- Fixes equipment to a 10 mm carbon tube under a drone, at any place along it, and lets it slide when loosened.
- Datum: the tube's axis, x away from the aircraft's middle, y up.
- Equipment plate: 2 mm thick, its top at y = -5 and its outer edge at x = -8, held by an M3 x 12 screw from below at x = -12. That one screw should also tighten the grip.
- Some clamps carry no plate and use an M3 x 10 screw alone.
- A cable tie up to 4 mm wide needs a place on the outer side.
- Load: 8 N down at the screw in a hard landing, plus rotor vibration.
- The tube's wall is 1 mm and mustn't be dented.
- 3,600 a year.

One screw has to do two jobs, so the clamp is a slit collar with a lug. The M3 screw comes up through the plate and the lower half of the lug, which has clearance, and threads into the upper half. Tightening it closes the 1.2 mm slit and holds the plate at once.

The collar is 15 mm across and 7 wide, so it presses on the thin tube all round and not at a point. That alone doesn't save the tube from a hard turn of the screw: the 1.2 N m usual for M3 pulls about 2 kN, which the lug's lever makes 5.8 kN on the tube, or some 420 MPa round its wall. Tighten to 0.2 N m above the thread's own drag: that gives at most about 70 MPa, and still holds the 8 N many times over. Its 10.05 mm bore has a lead-in on one side for sliding it on. A 10 mm bore would have no play on the 10 mm tube and might bind when loosened; closing the 0.05 mm takes only about a tenth of the screw's pull. The lug is 10 mm high, which puts its underside on the plate at y = -5, and reaches 17 mm inward, past the screw at 12.

A closed eye on the outer side, with a 1.5 mm wall, takes the cable tie.

Apart from the screw hole, the whole shape is one outline through 7 mm of aluminium 6061-T6. It is milled from the front, then the back, with screw hole and slit last.

The part in FreeCAD (millimetres):

```python
"""Rail clamp. A slit collar with a lug toward the middle and a tie eye outside."""

import FreeCAD as App
import Part
from FreeCAD import Vector

M3_CLEAR = 3.4
LEAD_IN = 0.3
SLIT = 1.2
RAIL_D = 10
RAIL_PLAY = 0.05  # lets the clamp slide when loosened
CLAMP_T, CLAMP_D, CLAMP_LUG, CLAMP_SCREW_X = 7, 15, (17, 10), 12


def rounded_box(x, length, width, radius):
    """A plate centred on (x, 0, 0), with its upright edges rounded."""
    box = Part.makeBox(length, width, CLAMP_T, Vector(x - length / 2, -width / 2, -CLAMP_T / 2))
    return box.makeFillet(radius, [e for e in box.Edges if e.BoundBox.ZLength > CLAMP_T / 2])


reach, height = CLAMP_LUG
bottom = Vector(0, 0, -CLAMP_T / 2)

eye = rounded_box(9.5, 9, 14, 3.5).cut(rounded_box(9.5, 6, 11, 2))
collar = Part.makeCylinder(CLAMP_D / 2, CLAMP_T, bottom)
lug = rounded_box(-reach / 2, reach, height, 1)
slit = Part.makeBox(reach, SLIT, CLAMP_T, Vector(-reach, -SLIT / 2, -CLAMP_T / 2))

bore = Part.makeCylinder((RAIL_D + RAIL_PLAY) / 2, CLAMP_T, bottom)
sink_r = RAIL_D / 2 + LEAD_IN
sink = Part.makeCone(0, sink_r, sink_r, Vector(0, 0, CLAMP_T / 2 - sink_r))

# Turn the seams of the round faces to the slit
for shape in (collar, bore, sink):
    shape.rotate(Vector(0, 0, 0), Vector(0, 0, 1), 180)

part = eye.multiFuse([collar, lug]).removeSplitter()
part = part.cut(slit).cut(bore).cut(sink)

screw = Vector(-CLAMP_SCREW_X, 0, 0)
part = part.cut(Part.makeCylinder(1.5, height, screw, Vector(0, 1, 0)))  # M3, tightened to only 0.2 N m above its drag, to spare the tube
part = part.cut(Part.makeCylinder(M3_CLEAR / 2, height, screw, Vector(0, -1, 0)))

result = part.removeSplitter()
Part.show(result)
```
